Under each arm of a quadcopter a light shines down through a window, and this piece closes that window flush with the arm's skin. It is put in from inside the arm and rests on two 4.2 mm posts, 15.3 mm to each side of the window's middle along the arm. Their tops are the datum. The window is 23.8 mm along the arm and 20.3 mm across, with corners of about 6 mm. The skin lies some 8 mm below the datum over the middle 13 mm, and curves up to about 3.6 mm below it at the side edges. A light board, 37 x 10 x 1 mm with its diode facing down, goes on top under the same two 2 mm screws. It meets grit and grass on landing; 200,000 are needed a year.

The lens must be clear, tough and shaped to a curved skin, so it is moulded in polycarbonate. Acrylic is as clear, but would crack sooner at thin screwed ears.

Its outside continues the arm's surface, in a block 23.5 by 20 mm that leaves 0.15 mm all round in the window. The sides taper slightly downward, which suits both the mould and fitting from inside.

The block is hollowed from above to a skin of about 1.3 mm and sides of 1.2 mm. That leaves room for the diode and avoids the sink marks and slow cooling of a solid lump.

Two ears, 5 mm wide and 1 mm thick, reach out to the posts. The board lies on them, and the same two screws clamp board and lens together, so the lens needs no glue or clips.

The part in FreeCAD (millimetres):

```python
"""Lens. It lies flush in the underside of an arm. The origin is level with the top of the ears, midway between them; the posts' tops, the datum, are at z = -1."""

import math
import FreeCAD as App
import Part
from FreeCAD import Vector

ROTOR_XY = 124
ARM = ROTOR_XY * math.sqrt(2)
WALL = 1.3
RIB_DRAFT = 0.7
SEAM_Z, SEAM_RADIUS = 131, 1030  # the shells meet on a shallow dome
POD_R, POD_FLAT_R = 21, 14.5
POD_ANGLES = (100, 75, 50, 25, 0)
FLANK = [((39, 39), (29, 29), 0),
         ((49, 30), (40, 20.5), 0),
         ((60, 23), (53, 14.5), 0),
         ((72, 18), (67, 11), 0),
         ((86, 14.8), (84, 8.2), 0),
         ((103, 13), (103, 6.6), 0),
         ((122, 12.6), (122, 6.2), 0.1),
         ((139, 13.5), (139, 7), 0.3),
         ((152, 16), (153, 9.3), 0.6),
         ((162, 18.8), (164, 12.3), 0.9)]
KEEL = [(0, 104.5), (60, 105.5), (85, 106.8), (110, 107), (135, 105.3), (150, 102), (162, 99.7), (176, 98.5), (210, 98.5)]
CLEAR_D = 2.2
LENS_U, LENS_LENGTH, LENS_WIDTH, LENS_TOP, LENS_EAR, LENS_SCREW = 113.5, 23.5, 20, 116, 1, 15.3


def slope(degrees):
    return math.tan(math.radians(degrees))


def polar(r, degrees):
    return r * math.cos(math.radians(degrees)), r * math.sin(math.radians(degrees))


def slab(x0, x1, y0, y1, tip, root, corner, draft=RIB_DRAFT):
    """A drafted block with round corners: the rectangle holds at the height tip, and grows toward root."""
    centres = [(x1 - corner, y1 - corner), (x0 + corner, y1 - corner), (x0 + corner, y0 + corner), (x1 - corner, y0 + corner)]
    wires = []
    for z, grow in ((tip, 0), (root, abs(root - tip) * slope(draft))):
        arcs = [Part.ArcOfCircle(Part.Circle(Vector(x, y, z), Vector(0, 0, 1), corner + grow), k * math.pi / 2, (k + 1) * math.pi / 2)
                for k, (x, y) in enumerate(centres)]
        edges = []
        for arc, following in zip(arcs, arcs[1:] + arcs[:1]):
            edges += [arc.toShape(), Part.LineSegment(arc.EndPoint, following.StartPoint).toShape()]
        wires.append(Part.Wire(edges))
    return Part.makeLoft(wires, True, True)


def seam(r):
    return SEAM_Z - SEAM_RADIUS + math.sqrt(SEAM_RADIUS**2 - r**2)


def height(profile, r):
    (r0, z0), (r1, z1) = next(pair for pair in zip(profile, profile[1:]) if pair[1][0] >= r)
    return z0 + (z1 - z0) * (r - r0) / (r1 - r0)


def dome(profile, lift, to):
    """All between the height `to` and a profile, moved by lift and turned about the craft's axis, on the arm's side of it."""
    points = [Vector(0, -r, z + lift) for r, z in profile]
    curve = Part.BSplineCurve()
    curve.interpolate(Points=points, InitialTangent=Vector(0, -1, 0), FinalTangent=Vector(0, -1, 0))
    rest = Part.makePolygon([points[-1], Vector(0, points[-1].y, to), Vector(0, 0, to), points[0]])
    face = Part.Face(Part.Wire([curve.toShape()] + rest.Edges))
    return Part.makeSolid(face.revolve(Vector(0, 0, 0), Vector(0, 0, 1), 180))


def flank_rows():
    pod = lambda r, a: (ARM + polar(r, a)[0], polar(r, a)[1])
    return FLANK + [(pod(POD_R, a), pod(POD_FLAT_R, a), 1) for a in POD_ANGLES]


def flank_point(row, s):
    """On the flank, from the seam (s = 0) to the chine (s = 1)."""
    ease = lambda a, b: 3 * a * s * (1 - s) ** 2 + 3 * b * s * s * (1 - s) + s**3
    rim, edge = Vector(*row[0], 0), Vector(*row[1], 0)
    full = 0.5 + 0.2 * row[2]
    z0, z1 = seam(rim.Length), height(KEEL, edge.Length)
    return rim + (edge - rim) * ease(0.09 - 0.04 * full, 0.48 - 0.28 * full) + Vector(0, 0, z0 + (z1 - z0) * ease(0.4 + 0.07 * full, 0.8 + 0.07 * full))


def flank_points(s, inset):
    rows = flank_rows()
    points = [flank_point(row, s) for row in rows]
    beside = [Vector(points[1].y, points[1].x, points[1].z), *points, Vector(points[-2].x, -points[-2].y, points[-2].z)]
    rises = [flank_point(row, s + 0.01) - flank_point(row, s - 0.01) for row in rows]
    ways = [(p - a).normalize() + (b - p).normalize() for a, p, b in zip(beside, points, beside[2:])]
    return [p - way.cross(rise).normalize() * inset for p, way, rise in zip(points, ways, rises)]


def flank_line(points):
    """A line round half an arm that runs on smoothly into its mirror images at the waist and at the tip."""
    rims = [Vector(*row[0], 0) for row in flank_rows()]
    steps = [(b - a).Length for a, b in zip(rims, rims[1:])]
    curve = Part.BSplineCurve()
    curve.interpolate(Points=points, Parameters=[float(sum(steps[:k])) for k in range(len(rims))],
                      InitialTangent=Vector(1, -1, 0), FinalTangent=Vector(0, -1, 0))
    return curve.toShape()


def beyond_flank(inset):
    """The space outside the lower shell's flank, along the stretch of the arm that holds the lens."""
    lines = [flank_line(flank_points(s, inset)) for s in (-0.14, 0.1, 0.34, 0.58, 0.82, 1.07)]
    flank = Part.makeLoft([Part.Wire([line]) for line in lines], False, False, False, 8)
    stretch = flank.common(Part.makeBox(37, 40, 60, Vector(95, 0, 85)))
    return Part.makeSolid(stretch.Faces[0].extrude(Vector(0, 20, 0)))


def in_lower_body(block, inset):
    """The part of a block at the lens that lies within the lower shell's outside, moved in by inset."""
    beyond = beyond_flank(inset)
    across = beyond.mirror(Vector(0, 0, 0), Vector(0, 1, 0))
    return block.common(dome(KEEL, inset, 154)).cut(beyond).cut(across)


def lens_prism(grow, top):
    return slab(LENS_U - LENS_LENGTH / 2 - grow, LENS_U + LENS_LENGTH / 2 + grow, -LENS_WIDTH / 2 - grow, LENS_WIDTH / 2 + grow, 104, top, corner=6 + grow)


here = Vector(-LENS_U, 0, -LENS_TOP)
lens = in_lower_body(lens_prism(0, LENS_TOP), 0).translated(here)
room = in_lower_body(lens_prism(-1.2, LENS_TOP + 1), WALL).translated(here)

# ears for the screws
r = 5 / 2
outline = Part.Wire([
    Part.LineSegment(Vector(-LENS_SCREW, -r, 0), Vector(LENS_SCREW, -r, 0)).toShape(),
    Part.Arc(Vector(LENS_SCREW, -r, 0), Vector(LENS_SCREW + r, 0, 0), Vector(LENS_SCREW, r, 0)).toShape(),
    Part.LineSegment(Vector(LENS_SCREW, r, 0), Vector(-LENS_SCREW, r, 0)).toShape(),
    Part.Arc(Vector(-LENS_SCREW, r, 0), Vector(-LENS_SCREW - r, 0, 0), Vector(-LENS_SCREW, -r, 0)).toShape(),
])
ears = Part.Face(outline).extrude(Vector(0, 0, -LENS_EAR))
lens = lens.fuse(ears).removeSplitter()

lens = lens.cut(room)
for x in (LENS_SCREW, -LENS_SCREW):
    lens = lens.cut(Part.makeCylinder(CLEAR_D / 2, 3, Vector(x, 0, -2)))

result = lens.removeSplitter()
Part.show(result)
```
